Two of a small drone's four ducted rotors turn anticlockwise, seen from above. Design their propeller.
- Lift: 0.32 N in hover, at about 14,500 rpm. Without load, on a full cell of 4.2 V, the motor can reach 27,300 rpm.
- Motor: flat top 18 mm across, which is the datum. A 1.5 mm shaft stands 4.6 mm above it. Two M1.6 threads, 9.5 mm apart and 2.4 mm deep, take screws 4 mm long with heads 3.2 mm across.
- Peak torque: 6.6 mN m.
- Duct: 66 mm bore. A guard passes 12 mm above the datum in the middle and 8 mm above it at the duct's wall. Three struts under the propeller rise from 10 mm below the datum at the motor to 2 mm below it at the duct's wall, where two of them have gussets that reach 1.5 mm inward at their foot, 3 mm below the datum, and slope up to meet the wall at the datum.
- It strikes twigs and carpets, and the owner replaces it with a screwdriver.
- 200,000 a year.

PA6 is tough enough to bend in a strike, and moulding gives every blade the same shape. Three blades reach 62.4 mm across, which leaves 1.8 mm to the duct and about 1.5 mm to the gussets; they pass about 2 mm above the struts. They stand at about 27° and are up to 14 mm wide, thinning from 1.2 mm at the root to 0.8 mm at the tip. The edges are 0.6 mm thick, blunt so that the mould fills.

At 27,300 rpm a blade of some 0.28 g, with its centre 20 mm out, pulls with 46 N. Over roughly 8 mm² of root that is under 6 MPa, little for PA6.

The shaft centres the hub, and the two screws take the torque: 6.6 mN m over 9.5 mm is 0.7 N each. Their counterbores leave 2 mm under the heads, so a 4 mm screw enters the thread by 2 mm and doesn't bottom. The hub is 15 mm across, as high as the shaft, and cored from below to keep its walls even. The blades' roots are cut back where they would touch the motor's top. Lift still needs a thrust stand.

The part in CadQuery (millimetres):

```python
"""Propeller CCW."""

import math
import cadquery as cq

DRAFT = 1
LEAD_IN = 0.3
BELL_D = 18
SHAFT_D, MOTOR_PCD, MOTOR_SCREW = 1.5, 9.5, 1.6
HUB_D, HUB_H, TIP_R = 15, 4.6, 31.2
BLADE = [
    (5.5, 3.8, 3.7, -2.9, 0.6, 1.3),
    (12, 7.5, 4.2, -4.7, -2.2, 1.2),
    (18.5, 7.5, 4.2, -4.4, -2.0, 1.1),
    (25, 6.6, 4.0, -3.6, -1.2, 1.0),
    (31.5, 5.5, 3.7, -2.6, -0.2, 0.9),
]
BLADE_EDGE, BLADE_CAMBER = 0.7, 0.05  # the edges are blunt so that they fill
HUB_SCREWS, HUB_MARK = 32, 120  # bearings from the first blade


def polar(radius, degrees, at=(0, 0)):
    return at[0] + radius * math.cos(math.radians(degrees)), at[1] + radius * math.sin(math.radians(degrees))


def pin(at, d, z0, z1, lean=DRAFT):
    """A boss or a cored hole, d across at z0 and narrowing toward z1."""
    base, up, high = cq.Vector(*at, z0), cq.Vector(0, 0, math.copysign(1, z1 - z0)), abs(z1 - z0)
    if lean:
        return cq.Solid.makeCone(d / 2, d / 2 - high * math.tan(math.radians(lean)), high, base, up)
    return cq.Solid.makeCylinder(d / 2, high, base, up)


def bore(at, d, z0, z1):
    """A cored hole with a lead-in at its mouth, z0."""
    return pin(at, d, z0, z1, 0).fuse(pin(at, d + 2 * LEAD_IN, z0, z0 + math.copysign(LEAD_IN + 0.1, z1 - z0), 45))


def blade_section(row):
    """A cambered section with blunt edges."""
    r, lead, lead_z, trail, trail_z, thick = row
    crest = ((lead + trail) / 2, (lead_z + trail_z) / 2 + BLADE_CAMBER * (lead - trail))
    return (
        cq.Workplane("YZ", origin=(r, 0, 0))
        .moveTo(lead, lead_z + BLADE_EDGE / 2)
        .threePointArc((crest[0], crest[1] + thick / 2), (trail, trail_z + BLADE_EDGE / 2))
        .lineTo(trail, trail_z - BLADE_EDGE / 2)
        .threePointArc((crest[0], crest[1] - thick / 2), (lead, lead_z - BLADE_EDGE / 2))
        .close()
        .val()
    )


def arc_slot(radius, width, middle, half_angle):
    """A round-ended slot along an arc about the origin, drawn on z = 0."""
    start, end = middle - half_angle, middle + half_angle
    inner, outer = radius - width / 2, radius + width / 2
    return (
        cq.Workplane("XY")
        .moveTo(*polar(inner, start))
        .threePointArc(polar(width / 2, start - 90, polar(radius, start)), polar(outer, start))
        .threePointArc(polar(outer, middle), polar(outer, end))
        .threePointArc(polar(width / 2, end + 90, polar(radius, end)), polar(inner, end))
        .threePointArc(polar(inner, middle), polar(inner, start))
        .close()
    )


def make_propeller_ccw():
    """Seen from above it turns anticlockwise; z = 0 is the motor's flat top."""
    screws = [polar(MOTOR_PCD / 2, HUB_SCREWS + turn) for turn in (0, 180)]

    heel = cq.Edge.makeTangentArc(
        cq.Vector(*polar(TIP_R, -3)), cq.Vector(*polar(1, -93)), cq.Vector(29.4, -3.3)
    )
    heel_middle = heel.positionAt(0.5)
    outline = (
        cq.Workplane("XY", origin=(0, 0, -3))
        .moveTo(*polar(TIP_R, -3))
        .threePointArc(polar(TIP_R, 1), polar(TIP_R, 6))
        .tangentArcPoint((28.4, 6.4), relative=False)
        .lineTo(22, 10)
        .lineTo(0, 10)
        .lineTo(0, -8)
        .lineTo(22, -8)
        .lineTo(29.4, -3.3)
        .threePointArc((heel_middle.x, heel_middle.y), polar(TIP_R, -3))
        .close()
        .extrude(10)
    )
    blade = (
        cq.Workplane(obj=cq.Solid.makeLoft([blade_section(row) for row in BLADE]))
        .intersect(outline)
        .cut(pin((0, 0), BELL_D + 0.6, 0, -3, 0))  # clears the bell
    )

    propeller = (
        cq.Workplane(obj=pin((0, 0), HUB_D + 0.1, 0, HUB_H))
        .rotate((0, 0, 0), (0, 0, 1), 60)
        .faces(">Z")
        .edges()
        .fillet(0.4)
    )
    for turn in (0, 120, 240):
        propeller = propeller.union(blade.rotate((0, 0, 0), (0, 0, 1), turn))
    for turn in (90, 270):  # cored from below
        propeller = propeller.cut(arc_slot(4.5, 3.6, HUB_SCREWS + turn, 26).extrude(HUB_H - 1.6))
    for at in screws:
        propeller = propeller.cut(pin(at, 3.5, HUB_H, 2, 0)).cut(pin(at, MOTOR_SCREW + 0.15, 2, 0, 0))
    return propeller.cut(bore((0, 0), SHAFT_D + 0.05, 0, HUB_H)).cut(pin(polar(4.1, HUB_MARK), 1.4, HUB_H, 0, 0))


result = make_propeller_ccw()
```
